- Closes the top of a robot's base and carries its shoulder joint. Datum: joint axis x = y = 0, underside z = 0.
- Base below: 242 × 175 mm, x from −72 to 170, with side rails from y ±69 to ±87.5.
- Reducer above: pilot Ø110, face at z 14, sixteen M5 on Ø100 driven from below.
- Motor flange from below: spigot Ø84 × 12, four M6 on Ø120 at 45°; the joint holds grease.
- Stop block above, at radius 83.5 about +x: two Ø8 dowels at ±10°, two M6 at ±26°.
- Cable pipe above: M36 × 1.5, 12 long, at x 144.
- Front and rear panels: M3 at y ±75, z 9.
- Protective earth lug from below: M4 at x 110, y −55, on bare metal.
- Loads: 216 N m about the axis, about 200 N m of tilt.
- Dry indoor use; 150 a year.

The plate has to hold reducer, motor flange and stop block true to one axis, so it is milled from 6061 plate, with the Ø110 seat and the Ø84 bore finished in one set-up.

Thickness follows from the stack: 14 mm below the reducer's face plus 6 mm of wall round its pilot makes 20. The M5 heads sink 5.5 mm into the underside, which leaves 8.5 mm of metal under them.

Eight M6 screws in two rows at y ±77 hold it to the rails. A tilt of 200 N m across 154 mm is 1.3 kN on a row of four. Two 6 mm dowels place it, one in a hole and one in a slot 1 mm longer, so that the pair never binds.

The threads for motor flange and stop block are blind. An M4 earth thread sits underneath. The upper edge is broken by 0.3 mm where hands meet it, and the plate is painted with its seats and the spot round the earth thread masked.

CAD program (FreeCAD, mm):

```python
"""Top plate."""

import math
import FreeCAD as App
import Part
from FreeCAD import Vector

PITCH = {2.5: 0.45, 3: 0.5, 4: 0.7, 5: 0.8, 6: 1, 8: 1.25, 12: 1.75}
CLEARANCE = {2.5: 2.9, 3: 3.4, 4: 4.5, 5: 5.5, 6: 6.6, 8: 9}
COUNTERBORE = {3: 6.2, 4: 7.5, 5: 9.5, 6: 11}
LEAD_IN = 0.5
EDGE, CORNER = 0.3, 0.5  # come off the cut edges, and off the corners and the casting's edges, that a hand meets
DOWEL_D = 6
DOWEL_L = 16
DOWEL_SLOT = 1  # the second dowel of a pair stands in a slot, so much longer than wide, that points at the first


def polar(radius, angle):
    return radius * math.cos(math.radians(angle)), radius * math.sin(math.radians(angle))


def circle_of(diameter, count, start=0):
    return [polar(diameter / 2, start + 360 * k / count) for k in range(count)]


def both_sides(xs, y):
    return [(x, side * y) for x in xs for side in (-1, 1)]


BASE_H = 216
SPLINE_SCREWS = 16
SHOULDER = dict(pilot=110, spline_circle=100, screw=5, sunk=6, bore=84, flange_circle=120, flange_screw=6, wall=20)


def spline_holes(joint):
    return circle_of(joint["spline_circle"], SPLINE_SCREWS, 180 / SPLINE_SCREWS)


def flange_holes(joint):
    return circle_of(joint["flange_circle"], 4, 45)


BASE_FRONT, BASE_REAR, BASE_W = -72, 170, 175
TOP_T = SHOULDER["wall"]
BODY_H = BASE_H - TOP_T
TOP_SCREW_Y = 77
TOP_SCREWS = both_sides([-50 + 64 * k for k in range(4)], TOP_SCREW_Y)
TOP_DOWELS = [(-18, TOP_SCREW_Y), (110, -TOP_SCREW_Y)]
EARTH_AT = (110, -55)
PANEL_SCREW_Y, PANEL_SCREW_EDGE = 75, 11
PANEL_SCREWS = [(y, z) for z, y in both_sides((PANEL_SCREW_EDGE, BASE_H - PANEL_SCREW_EDGE), PANEL_SCREW_Y)]  # y, z
STOP_DOWEL = dict(d=8, length=20)  # two hardened dowels, pressed into each block, share the blow, so both holes are round and closely placed


def on_arc(radius, angle):
    return [polar(radius, side * angle) for side in (-1, 1)]


SHOULDER_STOP = dict(screw=6, screws=on_arc(83.5, 26), dowels=on_arc(83.5, 10))
BASE_PIPE_X = 144
PIPE_THREAD = 36


def over(points, z=0):
    """Places on a face that looks up."""
    return [App.Placement(Vector(x, y, z), App.Rotation()) for x, y in points]


def under(points, z=0):
    """Places on a face that looks down."""
    return [App.Placement(Vector(x, y, z), App.Rotation(Vector(1, 0, 0), 180)) for x, y in points]


def endwise(points, x, way):
    """Places (y, z) on a face that looks along +x or -x."""
    return [App.Placement(Vector(x, y, z), App.Rotation(Vector(0, 1, 0), 90 * way)) for y, z in points]


def spun(outline):
    """A solid of revolution about z, from (diameter, z) corners."""
    points = [Vector(d / 2, 0, z) for d, z in outline]
    face = Part.Face(Part.makePolygon(points + points[:1]))
    return face.revolve(Vector(0, 0, 0), Vector(0, 0, 1), 360)


def hole(places, *steps, lead=0, point=False):
    """A stepped hole of (diameter, depth) steps below each place."""
    outline, z = [(0, 0)] + [(steps[0][0] + 2 * lead, 0)] * bool(lead), -lead
    for d, depth in steps:
        outline += [(d, z), (d, -depth)]
        z = -depth
    cutter = spun(outline + [(0, z - 0.3 * d * point)])
    return [cutter.transformed(place.toMatrix()) for place in places]


def drill_depth(m, depth):
    return depth + 3 * PITCH[m]


def tapped(places, m, depth):
    return hole(places, (m, depth), (m - PITCH[m], drill_depth(m, depth)), point=True)


def sink(m):
    """Depth of a counterbore."""
    return m + 0.5


def counterbored(places, m, through, lead=0):
    return hole(places, (COUNTERBORE[m], sink(m)), (CLEARANCE[m], through), lead=lead)


def dowel_slot(pair, z, depth):
    """Draws the second hole of a pair out along the line between them; it goes up from z."""
    (x, y), (u, v) = pair
    s, r = DOWEL_SLOT / 2, DOWEL_D / 2
    outline = [
        Part.LineSegment(Vector(-s, -r, 0), Vector(s, -r, 0)),
        Part.Arc(Vector(s, -r, 0), Vector(s + r, 0, 0), Vector(s, r, 0)),
        Part.LineSegment(Vector(s, r, 0), Vector(-s, r, 0)),
        Part.Arc(Vector(-s, r, 0), Vector(-s - r, 0, 0), Vector(-s, -r, 0)),
    ]
    slot = Part.Face(Part.Wire([e.toShape() for e in outline])).extrude(Vector(0, 0, depth))
    turn = App.Rotation(Vector(0, 0, 1), math.degrees(math.atan2(v - y, u - x)))
    return slot.transformed(App.Placement(Vector(u, v, z), turn).toMatrix())


plate = Part.makeBox(BASE_REAR - BASE_FRONT, BASE_W, TOP_T, Vector(BASE_FRONT, -BASE_W / 2, 0))
plate = plate.makeFillet(CORNER, [e for e in plate.Edges if e.BoundBox.ZLength > TOP_T / 2])
plate = plate.makeChamfer(EDGE, [e for e in plate.Edges if e.CenterOfMass.z > TOP_T - 0.01])

# seat of the circular spline
plate = plate.cut(hole(over([(0, 0)], TOP_T), (SHOULDER["pilot"], SHOULDER["sunk"]), lead=LEAD_IN))
# takes the motor flange
plate = plate.cut(hole(under([(0, 0)]), (SHOULDER["bore"], TOP_T), lead=LEAD_IN))
plate = plate.cut(counterbored(under(spline_holes(SHOULDER)), SHOULDER["screw"], TOP_T))
plate = plate.cut(tapped(under(flange_holes(SHOULDER)), SHOULDER["flange_screw"], 13))

plate = plate.cut(hole(under(TOP_DOWELS[:1]), (DOWEL_D, DOWEL_L / 2 + 1)))
plate = plate.cut(dowel_slot(TOP_DOWELS, 0, DOWEL_L / 2 + 1))
plate = plate.cut(hole(under(TOP_DOWELS), (DOWEL_D - 0.2, DOWEL_L / 2 + 3), point=True))
plate = plate.cut(tapped(under([EARTH_AT]), 4, 10))

plate = plate.cut(counterbored(over(TOP_SCREWS, TOP_T), 6, TOP_T, lead=EDGE))
plate = plate.cut(tapped(over(SHOULDER_STOP["screws"], TOP_T), SHOULDER_STOP["screw"], 14))
plate = plate.cut(hole(over(SHOULDER_STOP["dowels"], TOP_T), (STOP_DOWEL["d"], STOP_DOWEL["length"] / 2 + 1), (STOP_DOWEL["d"] - 0.2, STOP_DOWEL["length"] / 2 + 3), point=True))
plate = plate.cut(hole(over([(BASE_PIPE_X, 0)], TOP_T), (PIPE_THREAD, TOP_T)))

panel_screws = [(y, z - BODY_H) for y, z in PANEL_SCREWS[2:]]
plate = plate.cut(tapped(endwise(panel_screws, BASE_FRONT, -1) + endwise(panel_screws, BASE_REAR, 1), 3, 9))

result = plate.removeSplitter()
Part.show(result)
```
